Along each side of a sweeping robot, a gap between chassis rail and plastic side panel must be closed against road spray, to protect the electrics above. This part carries a foam strip 12 mm thick that the panel squeezes sideways by 4 mm. Measured outward from the rail's outer face, the panel's inner face stands at 45.4 mm, and it creeps a few millimetres with heat. The rail is 76.2 mm high, and the foam's top should end level with the rail's. Round panel supports 22 mm across cross the gap with their centres 49 mm below the rail's top. The strip has to run from y 267 to the middle of a post at y 1011. Each robot has two, so 160 a year.

The foam weighs next to nothing, so this is a shelf and not a bracket. I laser-cut a flat strip from 1.9 mm S235, 745 mm long and 35.4 mm wide, and stitch weld one long edge to the rail.

Its outer edge stops 10 mm short of the panel. Only foam bridges that last stretch, so the panel can creep without rubbing on steel. The top face lies 12 mm below the rail's top, which brings the foam level with it. There the strip also passes well above the round panel supports, so it needs no notches, and a plain rectangle serves both sides of the robot.

CAD program (FreeCAD, mm):

```python
"""Bay sill. Stitch welded to the rail, it carries the foam that the side panel presses.
x counts from the robot's middle, so the rail's outer face lies at x 382.6; z = 0 is the middle of the sheet's thickness."""

import FreeCAD as App
import Part
from FreeCAD import Vector

T2 = 1.9
T5 = 4.76
T10 = 9.53
WALL = 5
SEAM_Y = 982
JOINT_Y = 259
SKIRT_IN_X = 428
TUBE = 38.1
CHEEK_X = 335
RAIL_X = CHEEK_X + T10
RAIL_OUT = RAIL_X + TUBE
POST_Y = SEAM_Y + WALL + T5


sill = Part.makeBox(
    SKIRT_IN_X - 10 - RAIL_OUT,
    POST_Y + 20 - (JOINT_Y + 8),
    T2,
    Vector(RAIL_OUT, JOINT_Y + 8, -T2 / 2),
)

result = sill
Part.show(result)
```
